An obstacle radar must look level, but the steel mast plate that carries it leans back by 10 degrees. This piece goes between the two. 30 a year.

Datum: the point on the mast's face behind the radar's middle.

- Radar: 0.4 kg, with a flat back 100 mm wide and 110 mm high. Its ears take two M6 screws, 62 mm to each side of the middle, with 6 mm of ear under the heads.
- The radar's housing must not touch the mast anywhere.
- Heads of M10 bolts stand on the mast 95 mm above and 85 mm below the datum, 45 mm to each side.
- Two upright ribs stand 30 mm off the mast's face, their inner sides 75 mm to each side of the datum. The radar's ears reach 72 mm to each side.
- The drum behind the mast vibrates at 28 to 33 Hz; shocks reach 3 g.
- Rain, mud and stones.

To look level, the radar needs more material behind its top than its bottom. I saw a piece 140 mm long from 50 mm wide flat bar and give it a 10 degree bevel. It is 20 mm thick in the middle, 24.4 mm at the top edge and 15.6 mm at the bottom.

The radar is taller than the bar, so the thickness has to keep its lower edge off the mast. That edge lies 55 mm down the slope, where 20 - 55 x sin 10 = 10 mm of air remain. The 50 mm width also stays far from the bolt heads. The 140 mm length ends 5 mm short of each rib, and the radar's ears clear the ribs by 3 mm.

Two M6 threads, 10 mm deep and square to the sloping face, take the ears. Both are blind, so water can't run through. The load is about 12 N at 3 g, so S235 is ample. The wedge is welded to the mast and can't shake loose.

CAD program (CadQuery, mm):

```python
"""Radar wedge, lying on its back: the origin is the datum, y runs up the mast and z out from its face."""

import math
import cadquery as cq


def tan(a):
    return math.tan(math.radians(a))


SIDES = (-1, 1)  # left, right
PITCH = {3: 0.5, 5: 0.8, 6: 1, 8: 1.25, 10: 1.5, 12: 1.75, 16: 2, 20: 2.5, 24: 3}
RUN_OUT = 3  # pitches of drilled hole under a blind thread
NOSE_LEAN = 10
RADAR_SCREWS = 124
RADAR_WEDGE = (140, 50, 20)


def tapped_hole(d, depth):
    """A hole that ends in the drill's point; it runs on below the thread at its core size."""
    core, end = tap_drill(d), depth + RUN_OUT * PITCH[d]
    return (
        cq.Workplane("XZ")
        .polyline([
            (0, 0),
            (d / 2, 0),
            (d / 2, -depth),
            (core / 2, -depth),
            (core / 2, -end),
            (0, -end - core / 2 / tan(59)),
        ])
        .close()
        .revolve(360, (0, 0), (0, 1))
        .val()
    )


def tap_drill(d):
    return {8: 6.8, 12: 10.2}.get(d, d - PITCH[d])


def wedge_face():
    """It takes out the lean of the mast, so that the radar looks level."""
    return cq.Plane(origin=(0, 0, RADAR_WEDGE[2]), xDir=(1, 0, 0), normal=(0, -tan(NOSE_LEAN), 1))


length, width, height = RADAR_WEDGE
rise = width / 2 * tan(NOSE_LEAN)

wedge = (
    cq.Workplane("YZ")
    .polyline([
        (-width / 2, 0),
        (width / 2, 0),
        (width / 2, height + rise),
        (-width / 2, height - rise),
    ])
    .close()
    .extrude(length / 2, both=True)
)

screw_hole = tapped_hole(6, 10)
screw_holes = (
    cq.Workplane(wedge_face())
    .pushPoints([(x * RADAR_SCREWS / 2, 0) for x in SIDES])
    .eachpoint(lambda loc: screw_hole.moved(loc))
)

result = wedge.cut(screw_holes)
```
